Heights are from the servo's underside, radii from this gear's own axis, in mm.
- Takes the drive from the last pinion and turns the horn, 0.57 N m at worst, with 57 N sideways at the horn.
- Pinion: 10 teeth, module 0.5, 22.5°, shift +0.3; centres 10.9, Z 26.5 to 32.6; ratio 3.3.
- Below: a fixed post, 5 across at its top at Z 29.8, widening downward at 0.5°.
- Above: bushing, bore 6.08, Z 35.7 to 38.2; roof to Z 39.2.
- Horn: 25-tooth spline, 5.9 over crests, 5.35 at roots, up to Z 43.2; screw 2.6 × 8.
- Potentiometer shaft: 3 mm, flats 1.6 apart, top Z 33.8; it must turn without play and take no side load.
- Fixed stops at ±95°, beyond radius 5.3, above Z 32.6.
- A wheel passes at radius 3.6, Z 32.6 to 35.4; walls at 8.9.
- Damp air; 200,000 a year.

At 0.57 N m the teeth carry 68 N. With a 5.5 mm face the root stress is about 62 MPa, more than damp plain PA6 bears, so the gear is moulded in 30% glass-filled PA6. It has 33 unshifted teeth, which suit the 10.9 mm centres with the shifted pinion. The wheel is cored to a 2.2 mm web to even out the sections.

The lower bore follows the post's taper with 0.08 mm of play, and the gear rests on the post's top. The journal is 6 mm, so the bushing passes over the 5.9 mm spline. A 6.8 mm collar under the bushing keeps the gear down and clears the passing wheel by 0.2 mm.

In the slot for the potentiometer, four ribs pinch just 0.8 mm of the flats by 0.03 mm a side. They turn the shaft without play but let it pivot. A 3 mm wide lug reaches radius 7.4 to meet the stops. The horn screw gets a cored 2.1 mm hole, 8 mm deep.

The part in CadQuery (millimetres):

```python
"""Output gear."""

import math
import cadquery as cq

HEIGHT = 43.2
DRAFT = 0.5
LEAD_IN, INSIDE_R = 0.3, 0.4
SOFT_R = 0.2
EDGE_R = 0.3
FINAL = (22.5, 0.3, 0, 0.1)
STAGE_4 = (0.5, 10, 33, FINAL)
END_PLAY, GAP = 0.1, 0.3  # at each thrust face; between pieces that needn't touch
WHEEL_4 = (26.5, 32)
SPLINE_TEETH, SPLINE_D, SPLINE_FOOT = 25, 5.9, 39.5
SPLINE_ROOT_D, SPLINE_LAND, HORN_PILOT_D, HORN_PILOT_L = 5.35, 0.12, 2.1, 8
JOURNAL_D = 6
COLLAR_D = 6.8
BUSH_Z = 35.7
TOWER_D = 5
TOWER_PLAY = 0.08
TOWER_TOP = 29.8
HUB_D, RIM_BORE, WEB_T = 7.8, 12.4, 2.2
LUG_W = 3
LUG_R = 7.4
LUG_TOP = 35.2
GRIP_L, CRUSH_R, CRUSH = 0.8, 0.4, 0.03  # ribs on the potentiometer's flats, and how far these flatten them
POT_SHAFT_D = 3
POT_FLATS = 1.6
POT_SHAFT_TOP = 33.8


def polar(radius, angle):
    return radius * math.cos(angle), radius * math.sin(angle)


def level(z):
    return cq.Workplane("XY", origin=(0, 0, z))


def drafted(z, diameter, height, angle=DRAFT):
    """A disc extruded up or down with draft: a positive angle narrows it on the way, a negative one widens it."""
    end_r = diameter / 2 - abs(height) * math.tan(math.radians(angle))
    cone = cq.Solid.makeCone(diameter / 2, end_r, abs(height), cq.Vector(0, 0, z), cq.Vector(0, 0, height))
    return cq.Workplane(obj=cone)


def teeth(z, module, count, form, shift):
    """An involute spur gear's section with round roots; a tooth stands on +X."""
    angle, backlash = math.radians(form[0]), form[3]
    pitch_r = module * count / 2
    base_r, tip_r, root_r = pitch_r * math.cos(angle), pitch_r + module * (1 + shift), pitch_r - module * (1.25 - shift)
    thickness = module * (math.pi / 2 + 2 * shift * math.tan(angle) - backlash / 2)
    form_r = max(base_r, root_r + 0.3 * module)
    radii, step = (form_r, (form_r + tip_r) / 2, tip_r), 2 * math.pi / count

    def half(r):
        roll = math.acos(base_r / r)
        return thickness / (2 * pitch_r) + math.tan(angle) - angle - math.tan(roll) + roll

    section = level(z).moveTo(*polar(form_r, -half(form_r)))
    for k in range(count):
        mid = k * step
        rising, falling = ([polar(r, mid + side * half(r)) for r in radii] for side in (-1, 1))
        section = (
            section.threePointArc(rising[1], rising[2])
            .lineTo(*falling[2])
            .threePointArc(falling[1], falling[0])
            .threePointArc(polar(root_r, mid + step / 2), polar(form_r, mid + step - half(form_r)))
        )
    return section.close()


def wheel(z, stage):
    module, _, count, form = stage
    return teeth(z, module, count, form, form[2])


foot, top = WHEEL_4
web_top = foot + WEB_T
collar_top, slot_top, grip_foot = BUSH_Z - 2 * END_PLAY, POT_SHAFT_TOP + 2 * GAP, POT_SHAFT_TOP - LEAD_IN - GRIP_L

# Spline with straight flanks, and a chamfered tip
step = 2 * math.pi / SPLINE_TEETH
spline = [polar(d / 2, turn * step + side * SPLINE_LAND / d) for k in range(SPLINE_TEETH)
          for turn, d in ((k, SPLINE_D), (k + 0.5, SPLINE_ROOT_D)) for side in (-1, 1)]
gear = (
    level(SPLINE_FOOT).polyline(spline).close().extrude(HEIGHT - SPLINE_FOOT)
    .intersect(drafted(HEIGHT, SPLINE_ROOT_D - SOFT_R, SPLINE_FOOT - HEIGHT, -45))
)

# Wheel, cored between hub and rim, with the stop lug
recess = (
    drafted(web_top, RIM_BORE, top - web_top, -1)
    .cut(drafted(web_top, HUB_D, top - web_top, 1))
    .faces("<Z").edges().fillet(INSIDE_R)
)
lug = (
    drafted(web_top, 2 * LUG_R, LUG_TOP - web_top)
    .faces(">Z").edges().chamfer(2 * EDGE_R)
    .intersect(level(web_top).center(LUG_R, 0).rect(2 * LUG_R, LUG_W).extrude(HEIGHT - web_top, taper=DRAFT))
)
gear = gear.union(wheel(foot, STAGE_4).extrude(top - foot)).cut(recess).union(lug)

# Thrust collar and journal
gear = (
    gear.union(drafted(top, COLLAR_D, collar_top - top))
    .union(level(collar_top).circle(JOURNAL_D / 2).extrude(SPLINE_FOOT - collar_top))
)

# Bore for the tower, on whose top the gear rests
gear = (
    gear.cut(drafted(TOWER_TOP, TOWER_D + TOWER_PLAY, foot - TOWER_TOP, -DRAFT))
    .cut(drafted(foot, TOWER_D + TOWER_PLAY + 2 * LEAD_IN, LEAD_IN, 45))
)

# Slot for the potentiometer shaft. Four short ribs grip only the tip of its flats, where it can pivot and slide sideways:
# they pass the angle without play, and leave the side load to tower and bushing
ribs = (
    level(grip_foot)
    .rarray(POT_FLATS, POT_FLATS + 2 * (CRUSH_R - CRUSH), 2, 2)
    .circle(CRUSH_R)
    .extrude(slot_top - grip_foot)
)
slot = (
    level(TOWER_TOP).circle((POT_SHAFT_D + GAP) / 2).extrude(slot_top - TOWER_TOP)
    .intersect(level(TOWER_TOP).rect(JOURNAL_D, POT_FLATS + GAP).extrude(slot_top - TOWER_TOP))
    .cut(ribs)
)
gear = gear.cut(slot)

# Hole for the horn screw
gear = (
    gear.cut(drafted(HEIGHT - HORN_PILOT_L, HORN_PILOT_D, HORN_PILOT_L, -DRAFT))
    .cut(drafted(HEIGHT, HORN_PILOT_D + 3 * LEAD_IN, -2 * LEAD_IN, 45))
)

result = gear
```
